Two wheels of a camera dolly's driven bogie are each turned by their own HTD 5M belt, 9 mm wide, from one motor pulley between them that has flanges. This pulley brings the drive to a wheel; the gear ratio asks for 40 teeth. Measured from the wheel hub's face, one wheel's belt is centred at 6.5 mm and the other's at 18.5 mm, and a fixed plate stands at 26 mm. The hub has a centring spigot of Ø33.96, 3 mm high, and can be tapped to suit; a fixed Ø17 spacer runs through the middle. Peak torque is 8 N m if one wheel grips alone. A guard covers the drive. The yearly need is 40, and a single part number for both wheels is wanted.

Two belt planes and one part number suggest a pulley that fits either way up. It is 24 mm long, with the teeth on one half only: turned over, the toothed half moves from 12–24 mm to 0–12 mm from the hub. That suits both belts and leaves 2 mm to the plate.

The Ø34 bore is the same at both ends, so either sits on the spigot, and it clears the spacer. Four M4 screws on a 46 mm circle hold it; their holes are counterbored from both faces. At 8 N m each screw's share is 87 N. The plain half is Ø56, which leaves 1 mm of wall round the counterbores.

The motor pulley's flanges already guide the belts, so this one has none. I turn it from 6061 bar and mill the 40 teeth, each gap open at the end. Inside the guard it stays uncoated.

The model, in CadQuery:

```python
"""Wheel pulley. It goes on either way up, which gives the two belts their two planes."""

import math
import cadquery as cq

CLEAR = {3: 3.4, 4: 4.5, 5: 5.5, 6: 6.6, 8: 9, 10: 11}  # ISO 273 clearance holes
LEAD = 0.5  # lead-in chamfer of bores and shaft ends
BELT_PITCH = 5
PITCH_LINE = 0.57
BIG_TEETH = 40
BIG_D = round(BIG_TEETH * BELT_PITCH / math.pi - 2 * PITCH_LINE, 2)
TOOTH_R, TOOTH_DEEP = 1.65, 2.15
PULLEY_L = 24
PULLEY_NECK = 56
PULLEY_BORE = 34
PULLEY_PCD = 46

PULLEY_SECTION = [(PULLEY_BORE / 2 + LEAD, 0), (PULLEY_NECK / 2, 0), (PULLEY_NECK / 2, PULLEY_L / 2), (BIG_D / 2, PULLEY_L / 2), (BIG_D / 2, PULLEY_L),
                  (PULLEY_BORE / 2 + LEAD, PULLEY_L), (PULLEY_BORE / 2, PULLEY_L - LEAD), (PULLEY_BORE / 2, LEAD)]

part = cq.Workplane("XZ").polyline(PULLEY_SECTION).close().revolve(360, (0, 0, 0), (0, 1, 0))

tooth_gaps = (
    cq.Workplane("XY", origin=(0, 0, PULLEY_L / 2))
    .polarArray(BIG_D / 2 - TOOTH_DEEP + TOOTH_R + 2, 0, 360, BIG_TEETH)
    .slot2D(4 + 2 * TOOTH_R, 2 * TOOTH_R)
    .extrude(PULLEY_L / 2)
)
part = part.cut(tooth_gaps)

# bolt holes, counterbored from both ends
part = (
    part.copyWorkplane(cq.Workplane("XY", origin=(0, 0, PULLEY_L)))
    .polarArray(PULLEY_PCD / 2, 45, 360, 4)
    .cboreHole(CLEAR[4], 8, 4.5)
    .copyWorkplane(cq.Workplane("XY"))
    .polarArray(PULLEY_PCD / 2, 45, 360, 4)
    .circle(8 / 2)
    .cutBlind(4.5)
)

result = part
```
